Operators guide our robot arm by hand: they grip its last housing and hold down a button at its end. The cap that closes this housing and carries the button is yours to design. Measure from the housing's end face. The housing is 76 mm across with a 68 mm bore, and two M3 countersunk screws come in radially, opposite each other, 5 mm from that face. The button has a 16 mm thread, a 21 mm collar outside, a nut of 21 mm across flats inside, and a body that reaches 27 mm behind the cap's outer face. Electronics lie below, so dust and splashes must stay out, also at the screws. A hand may push or pull with 100 N. We need one a year.

A hand closes round this cap, so its 20 mm high crown is rounded with a 15 mm radius. A flat of 46 mm remains for the button's 21 mm collar.

Everything is round, so it is turned from 6061: spigot, groove and hollow first, then the crown, held on the spigot. The hole for the button is 16.2 mm, and the crown is 4 mm thick there. Inside, a flat about 42 mm across gives the nut its seat.

The spigot is 67.9 mm across and 16 mm long, so it slides into the bore with 0.1 mm of play. Its wall is 9 mm, and the two M3 threads are only 6 mm deep, so no hole leads inside. An O-ring sits 12 mm down, further in than the screws, and so seals their holes in the housing as well. In the button's own hole the thread has 0.1 mm of play all round, which alone would let splashes in. The button is therefore a splash-proof type, IP65, with a gasket under its collar. The crown has a land 2.4 mm wide for the gasket, and the nut draws it tight. A push goes straight into the housing's end face, and the screws take only a pull. The cap is anodised.

The model, in CadQuery:

```python
"""Head cap."""

import cadquery as cq

SLIP = 0.1  # play of the spigot in the housing's bore, on diameter
EDGE = 0.5  # lead-in chamfer
BUTTON_HOLE = 16  # sealed by a gasket under the button's collar
HEAD_CAP = dict(d=76, high=20, corner=15, bore=68, spigot=16, screw_at=5, ring=(65, 1.5))


def ring_groove(r, z, cord):
    """Corners of an O-ring groove in a spigot of radius r, from the top down."""
    wide, deep = 1.35 * cord, 0.8 * cord
    return (r, z + wide / 2), (r - deep, z + wide / 2), (r - deep, z - wide / 2), (r, z - wide / 2)


c, spigot = HEAD_CAP, (HEAD_CAP["bore"] - SLIP) / 2
rim, high, corner, bottom = c["d"] / 2, c["high"], c["corner"], -c["spigot"]
inside, ceiling = spigot - 9, high - 4
groove = ring_groove(spigot, bottom + 4, c["ring"][1])

cap = (
    cq.Workplane("XZ")
    .moveTo(BUTTON_HOLE / 2 + 0.1, high)
    .lineTo(rim - corner, high)
    .tangentArcPoint((rim, high - corner), relative=False)
    .lineTo(rim, EDGE)
    .lineTo(rim - EDGE, 0)
    .lineTo(spigot, 0)
    .lineTo(*groove[0])
    .lineTo(*groove[1])
    .lineTo(*groove[2])
    .lineTo(*groove[3])
    .lineTo(spigot, bottom + EDGE)
    .lineTo(spigot - EDGE, bottom)
    .lineTo(inside, bottom)
    .lineTo(inside, ceiling - 4)
    .tangentArcPoint((inside - 4, ceiling), relative=False)
    .lineTo(BUTTON_HOLE / 2 + 0.1, ceiling)
    .close()
    .revolve(360, (0, 0, 0), (0, 1, 0))
)

# Holes that start on a round face
for side in (1, -1):
    screw_hole = (
        cq.Workplane("XZ", origin=(0, side * (spigot - 6), -c["screw_at"]))
        .circle(3 / 2)
        .extrude(-side * (6 + 1))
    )
    cap = cap.cut(screw_hole)

result = cap
```
